After each squeeze of a cable cutter, a spring must spread its handles again. Datum: the handles' pivot axis, y up, handles open; sizes in mm.

- The moving handle is a channel, 8.5 wide inside. A 3.9 mm stud crosses it at (5.6, −13.8), and its inner back face runs 5 beyond the stud's axis, 15.5° from vertical.
- The fixed handle is also a channel, about 9 wide inside, open toward the moving one. The inside of its back passes through (−52, −54).
- The handles close by 35°.
- With the handles open, at least 0.15 N·m must remain about the stud.
- The spring must stay in place without fastenings of its own.
- Thousands of strokes, in rain and dust.
- 30,000 a year.

The stud is there already, so a wire loop hung on it needs no extra seat. The wire is 1.4 mm spring steel, wound in 4.3 turns of 5 mm mean radius. The turns stack to 7.5 mm and fit between the cheeks, 8.5 mm apart.

A short leg of 18 mm lies along the moving handle's back. The long leg crosses the gap in a gentle bow, bends by 72° at a knee, and ends in a 15 mm foot that rests inside the fixed handle. The channel's sides keep the foot from slipping off.

The spring is wound 45° wider than it sits. At about 0.23 N·m per radian that leaves 0.18 N·m with the handles open. Closing adds roughly 45°: the moving handle turns by 35°, and the long leg swings 10° the other way as its foot slides down the fixed handle. At 90° in all the spring gives 0.36 N·m, which brings the wire to about 1,340 MPa in bending. That is within reach of high-tensile spring wire this thin, with a strength of about 2,100 MPa, so the wire must be of such a grade. It is coiled and bent in one run, then blackened.

CAD program (CadQuery, mm):

```python
"""Opening spring, as it sits with the handles open.

The origin is on the loop's axis, level with the long leg. From the handles' pivot
it lies at (3.3, -14.4), and x points 223.5 degrees anticlockwise from the brief's x.
"""

from math import cos, radians, sin
import cadquery as cq


def polar(r, angle, about=(0, 0)):
    return about[0] + r * cos(radians(angle)), about[1] + r * sin(radians(angle))


WIRE = 1.4
LEG_R = 180
LEG_BOW = 18
KNEE_R = 2.5
KNEE = 72
LOOP_R = 5
LOOP_PITCH = 1.42
LOOP_WRAP = 4 * 360 + 115.5
SHORT_LEG = 18
FOOT = 15.2
LOOP_RISE = LOOP_PITCH * LOOP_WRAP / 360

entry = -90 - LOOP_WRAP
first = cq.Vector(*polar(LOOP_R, entry), LOOP_RISE)
tip = first + cq.Vector(*polar(SHORT_LEG, entry - 90), 0)


def spring_path():
    """From the short leg's tip round the loop to the foot; the long leg leaves along +x."""
    short_leg = cq.Edge.makeLine(tip, first)
    loop = cq.Wire.makeHelix(LOOP_PITCH, LOOP_RISE, LOOP_R, lefthand=True).rotate(
        cq.Vector(0, 0, 0), cq.Vector(0, 0, 1), -90
    )
    bow_centre = (0, LEG_R - LOOP_R)
    bow_end = polar(LEG_R, LEG_BOW - 90, bow_centre)
    knee_centre = polar(KNEE_R, LEG_BOW - 90, bow_end)
    long_leg = (
        cq.Workplane("XY")
        .moveTo(0, -LOOP_R)
        .threePointArc(polar(LEG_R, LEG_BOW / 2 - 90, bow_centre), bow_end)
        .threePointArc(
            polar(KNEE_R, 90 + LEG_BOW - KNEE / 2, knee_centre),
            polar(KNEE_R, 90 + LEG_BOW - KNEE, knee_centre),
        )
        .polarLine(FOOT, LEG_BOW - KNEE)
        .wire()
        .val()
    )
    return cq.Wire.assembleEdges([short_leg, *loop.Edges(), *long_leg.Edges()])


path = spring_path()
d = WIRE

result = (
    cq.Workplane(cq.Plane(origin=tip, xDir=(0, 0, 1), normal=first - tip))
    .circle(d / 2)
    .sweep(path, transition="transformed")
)
```
